The autosampler shows its state on a slim strip with one key and four small lamps. Take the middle of the strip's back as datum. It sits in a recess in the front panel, 313 mm long and 2 mm deep, which ends 14 mm below the datum in a flat arc and is open to the panel's top edge, 15 mm above it. Its 3 mm floor has 3.4 mm holes at x = ±129 for 2.9 x 9.5 mm screws from behind, and a 30 x 8 mm opening for the board's lead, centred at x = 0 and 5 mm below the datum. Inside goes a circuit board 244 mm long and 1.6 mm thick, 20 mm wide in the middle and narrowing in flat arcs to 9.5 mm at its ends, with holes for 2.2 x 6.5 mm screws at x = -80, 34 and 92. Its key is at x = 107, with a 7.5 mm cap that ends 8.7 mm above the board; the lamps are at x = -116, -98, -65 and 66. Leave room behind the board for solder joints and a lead. Fingers press it daily, and 800 are needed a year.

A shallow shell with bosses on its inside is a moulding: dark PC-ABS, 2.5 mm thick, with 1 degree of draft. At 312 x 27 mm it has 0.5 mm of play in the recess, at the ends and below.

The 12 mm depth is a sum. The board's front lies 7.5 mm behind the strip's face, so the key's cap stands 1.2 mm proud. The board takes 1.6 mm, and 2.9 mm is left behind it for joints and the lead.

Three short posts carry the board. One is only 15 mm from the key, so a press doesn't bend the board much. Two full-depth bosses at x = ±129 take the screws from behind, so none show in front. The key's hole is 8.5 mm, which gives the cap 0.5 mm all round, and the lamps shine through 1.6 mm holes. A 2 mm radius softens the front edge.

The model, in FreeCAD:

```python
"""Sampler strip."""

import math

import FreeCAD as App
import Part
from FreeCAD import Vector

SIDES = (-1, 1)

DRAFT = 1

HALF = 156  # half its length
DEPTH = 12
KEYS = (107,)
LAMPS = ((-116, 0), (-98, 0), (-65, 0), (66, 0))
BOARD = 122  # half the board's length
POSTS = (-80, 34, 92)

STRIP_HALF = 13.5
STRIP_WALL = 2.5
KEY = 7.5
KEY_ROOM = 7.5


def boss(body, x, y, z0, z1, pilot=2.3, d=6):
    """A cored screw boss from its tip at z0 up to the skin at z1."""
    tip = Vector(x, y, z0)
    post = Part.makeCone(d / 2, d / 2 + (z1 + 1 - z0) / 80, z1 + 1 - z0, tip)
    core = Part.makeCone(pilot / 2 + 0.04, pilot / 2 + 0.04 - (z1 + 0.5 - z0) / 100, z1 + 0.5 - z0, tip)
    return body.fuse(post).cut(core)


def oval(a, b, z):
    """Two long arcs and two round tips."""
    r = b - 8
    big = ((a - r) ** 2 + b * b - r * r) / (2 * (b - r))
    x, y = (a - r) * big / (big - r), (big - b) * r / (big - r)
    p1, p2 = Vector(-x, -y, z), Vector(x, -y, z)
    p3, p4 = Vector(x, y, z), Vector(-x, y, z)
    return Part.Wire([
        Part.Arc(p1, Vector(0, -b, z), p2).toShape(),
        Part.Arc(p2, Vector(a, 0, z), p3).toShape(),
        Part.Arc(p3, Vector(0, b, z), p4).toShape(),
        Part.Arc(p4, Vector(-a, 0, z), p1).toShape(),
    ])


def pod(a, b, height, taper=DRAFT):
    """An oval, drawn up with draft; a negative taper widens it."""
    less = height * math.tan(math.radians(taper))
    return Part.makeLoft([oval(a, b, 0), oval(a - less, b - less, height)], True, True)


skin = DEPTH - STRIP_WALL
part = pod(HALF, STRIP_HALF, DEPTH)
rim = [e for e in part.Edges if all(v.Z > DEPTH - 0.01 for v in e.Vertexes)]
part = part.makeFillet(2, rim)
part = part.cut(pod(HALF - STRIP_WALL, STRIP_HALF - STRIP_WALL, skin))

for s in SIDES:
    part = boss(part, s * (BOARD + 7), 0, 0, skin)
for x in POSTS:
    part = boss(part, x, 0, DEPTH - KEY_ROOM, skin, 1.7, 4.6)

for x in KEYS:
    part = part.cut(Part.makeCylinder((KEY + 1) / 2, STRIP_WALL, Vector(x, 0, skin)))
for x, y in LAMPS:
    part = part.cut(Part.makeCylinder(1.6 / 2, STRIP_WALL, Vector(x, y, skin)))

result = part
Part.show(result)
```
